Please design the stud by which a machine tool's drawbar pulls a BT50 tool holder into its spindle. We need 6,000 a year, one per holder.

Datum: the holder's end face, 40 mm across. Below it are a 25 H7 counterbore 10 mm deep, then M24 x 3-6H to 45 mm; engage at least 20 mm of full thread.

Above it, MAS 403 fixes a collar 38 mm across and 10 mm high, a 17 mm neck and a 23 mm knob. The knob's underside slopes at 45°, with its outer edge at 35 mm; the top is at 45 mm. Hardened fingers grip that slope, stay above 16 mm and clear a 2.5 mm radius at its root. Open, they leave 24 mm, and the stud may arrive 3 mm off centre.

Pull is 25 kN, with a factor of 2.5 against yield. A 30 mm open spanner tightens it to 160 N m. Expect coolant mist.

The 17 mm neck is fixed, so at 62.5 kN it carries 62,500 / 227 = 275 N/mm² whatever I do. I can only soften its corners: 4 mm radius at the collar, ending at 14 mm, and 2 mm under the knob. Both clear the fingers.

The fingers need a hard face and the neck a tough core, hence 20MnCr5, turned from bar, case-hardened with the thread masked from carburising, blackened and oiled. Pilot, seat and gripping form are then ground between centre holes in both ends, with an undercut to clear the wheel where pilot meets seat.

The shank is 40 mm long, so the collar seats before the thread runs out. It holds a 25 mm pilot, a 19.6 mm relief and 22.5 mm of full thread.

Two flats 29.8 mm apart take the spanner. They stop 2 mm above the seat, which stays a full ring. A 30° cone narrows the tip to 16.6 mm, allowing 3.7 mm of offset.

The part in build123d (millimetres):

```python
"""Pull stud. The threaded end is at z = 0, and the holder's end face, the brief's datum, at z = 40; the knob points up."""

from math import radians, sin, tan
from build123d import *

SHANK_L = 40
THREAD_D, PITCH, THREAD_TURNS, THREAD_CHAMFER = 24, 3, 10, 2
THREAD_DEPTH, THREAD_ROOT_R, THREAD_ANGLE = 1.92, 0.43, 60  # pitch diameter 21.9, the middle of class 6g
PILOT_D, PILOT_L, PILOT_CHAMFER = 25, 8, 0.5
RELIEF_D, RELIEF_W, RELIEF_R, RELIEF_ANGLE = 19.6, 7.5, 1.6, 30  # DIN 76-B thread relief
UNDERCUT_T, UNDERCUT_W, UNDERCUT_R, UNDERCUT_ANGLE = 0.3, 2.5, 0.8, 15  # grinding undercut after DIN 509-F, into pilot and seat
RECESS_W, RECESS_ANGLE = 2.5, 3  # it is 0.1 deep in the seat, and runs out at the turning tool's clearance angle in place of 8
COLLAR_D, COLLAR_T, COLLAR_CHAMFER = 38, 10, 1
SEAT_CHAMFER = 0.3
ACROSS_FLATS, FLAT_CHAMFER = 29.8, 0.5  # within 30 h13
LEDGE_T, LEDGE_R = 2, 0.5
STUD_H, GAUGE_H = 45, 35
KNOB_D, NECK_D, NECK_R = 23, 17, 4
PULL_ANGLE, LEAD_ANGLE, LEAD_H = 45, 30, 5.5
ROOT_R = 2  # fillet under the knob
CENTRE_D, CENTRE_MOUTH, CENTRE_ANGLE = 2, 4.25, 60
CENTRE_DEPTH, DRILL_POINT = 4.5, 118  # depth of the centre hole in each end, and the angle of the drill's point
SEAT_Z = SHANK_L
PILOT_Z = SEAT_Z - PILOT_L
THREAD_Z = PILOT_Z - RELIEF_W
RELIEF_Z = THREAD_Z + (THREAD_D - RELIEF_D) / 2 / tan(radians(RELIEF_ANGLE))
UNDERCUT_Z = SEAT_Z - UNDERCUT_W
UNDERCUT_FLOOR_Z = UNDERCUT_Z + UNDERCUT_T / tan(radians(UNDERCUT_ANGLE))
RECESS_Z = SEAT_Z + (RECESS_W + UNDERCUT_T) * tan(radians(RECESS_ANGLE))
LEDGE_Z = SEAT_Z + LEDGE_T
COLLAR_Z = SEAT_Z + COLLAR_T
GAUGE_Z = SEAT_Z + GAUGE_H
ROOT_Z = GAUGE_Z - (KNOB_D - NECK_D) / 2 / tan(radians(PULL_ANGLE))
LENGTH = SEAT_Z + STUD_H
LAND_Z = LENGTH - LEAD_H
UNDERCUT_D = PILOT_D - 2 * UNDERCUT_T
RECESS_D = PILOT_D + 2 * RECESS_W
TOP_D = KNOB_D - 2 * LEAD_H * tan(radians(LEAD_ANGLE))


def thread_groove():
    """One right-handed turn of the thread's groove, from z = 0."""
    flank = radians(THREAD_ANGLE / 2)
    apex_r, mouth_r = THREAD_D / 2 - THREAD_DEPTH - THREAD_ROOT_R * (1 / sin(flank) - 1), THREAD_D / 2 + 0.1
    mouth = 2 * (mouth_r - apex_r) * tan(flank)
    with BuildPart() as groove:
        with BuildLine():
            Helix(PITCH, PITCH, THREAD_D / 2)
        with BuildSketch(Plane.XZ) as vee:
            Polygon((apex_r, 0), (mouth_r, -mouth / 2), (mouth_r, mouth / 2), align=None)
            fillet(vee.vertices().sort_by(Axis.X)[0], THREAD_ROOT_R)
        sweep(is_frenet=True)
    return groove.part


groove = thread_groove()
with BuildPart() as stud:
    # Turned body
    with BuildSketch(Plane.XZ) as section:
        thread = [(THREAD_D, 0), (THREAD_D, THREAD_Z), (RELIEF_D, RELIEF_Z), (RELIEF_D, PILOT_Z)]
        pilot = [(PILOT_D, PILOT_Z), (PILOT_D, UNDERCUT_Z), (UNDERCUT_D, UNDERCUT_FLOOR_Z), (UNDERCUT_D, RECESS_Z)]
        collar = [(RECESS_D, SEAT_Z), (COLLAR_D, SEAT_Z), (COLLAR_D, COLLAR_Z)]
        neck = [(NECK_D, COLLAR_Z), (NECK_D, ROOT_Z)]
        knob = [(KNOB_D, GAUGE_Z), (KNOB_D, LAND_Z), (TOP_D, LENGTH)]
        Polygon((0, 0), *[(d / 2, z) for d, z in thread + pilot + collar + neck + knob], (0, LENGTH), align=None)

        def corner(d, z):
            return section.vertices().sort_by_distance((d / 2, z))[0]

        chamfer(corner(THREAD_D, 0), THREAD_CHAMFER)
        chamfer(corner(PILOT_D, PILOT_Z), PILOT_CHAMFER)
        chamfer(corner(COLLAR_D, SEAT_Z), SEAT_CHAMFER)
        chamfer(corner(COLLAR_D, COLLAR_Z), COLLAR_CHAMFER)
        fillet([corner(RELIEF_D, RELIEF_Z), corner(RELIEF_D, PILOT_Z)], RELIEF_R)
        fillet(corner(UNDERCUT_D, RECESS_Z), UNDERCUT_R)
        fillet(corner(NECK_D, COLLAR_Z), NECK_R)
        fillet(corner(NECK_D, ROOT_Z), ROOT_R)
    revolve(axis=Axis.Z)

    # Two flats with a chamfered top edge; they stop at a ledge, so the seat stays a full ring
    with BuildSketch(Plane.YZ) as cut:
        flat = ACROSS_FLATS / 2
        Polygon((flat, LEDGE_Z), (COLLAR_D, LEDGE_Z), (COLLAR_D, COLLAR_Z),
                (flat - FLAT_CHAMFER, COLLAR_Z), (flat, COLLAR_Z - FLAT_CHAMFER), align=None)
        fillet(cut.vertices().sort_by_distance((flat, LEDGE_Z))[0], LEDGE_R)
        mirror(about=Plane.YZ)
    extrude(amount=COLLAR_D / 2, both=True, mode=Mode.SUBTRACT)

    # A centre hole in each end
    with BuildSketch(Plane.XZ):
        cone = (CENTRE_MOUTH - CENTRE_D) / 2 / tan(radians(CENTRE_ANGLE / 2))
        point = CENTRE_D / 2 / tan(radians(DRILL_POINT / 2))
        Polygon((0, 0), (CENTRE_MOUTH / 2, 0), (CENTRE_D / 2, cone),
                (CENTRE_D / 2, CENTRE_DEPTH - point), (0, CENTRE_DEPTH), align=None)
        mirror(about=Plane.XZ.offset(-LENGTH / 2))
    revolve(axis=Axis.Z, mode=Mode.SUBTRACT)

    # The coarse thread, from the end into the relief
    for turn in range(THREAD_TURNS):
        with Locations((0, 0, (turn - 0.5) * PITCH)):
            add(groove, mode=Mode.SUBTRACT)

result = stud.part
```
